Three screws hold the end cap of a robot's wrist, and this cover hides them. It lies in a round dish in the cap, 59.8 mm across at the floor, 60 at the top and 1.5 deep. A push button stands at the centre, its flange 14 mm across and as high as the dish is deep. The screws sit in open wells centred 24.5 mm from the middle, which reach out to 27.5 mm. The surface should end up level and match the cap's blue plastic. A technician must be able to take it off to reach the screws. It carries no load, and the yearly need is 150.

Only looks and removal matter here, so the cover is a flat disc of opaque blue acrylic, 1.5 mm thick to fill the dish. A see-through tint would show the wells. It needs no screws of its own: an adhesive film holds it on the dish's floor, and it is peeled off for service.

The disc is 58.6 mm across. That leaves 0.6 mm to the dish's wall at the floor, where a tool can lift the edge, and still covers the wells with almost 2 mm of bonded land outside them. The centre hole is 14.4 mm, which clears the button's flange by 0.2 mm all round.

Laser cutting gives clean edges on acrylic and needs no tool, which suits a plain disc at 150 a year.

The part in CadQuery (millimetres):

```python
"""Cap face. The disc in the last cap, which hides its screws."""

import cadquery as cq

FACE_T = 1.5
CAP_BUTTON = 12
DISH = 30

face = (
    cq.Workplane("XY")
    .circle(DISH - 0.7)
    .circle(CAP_BUTTON / 2 + 1.2)
    .extrude(FACE_T)
)

result = face
```
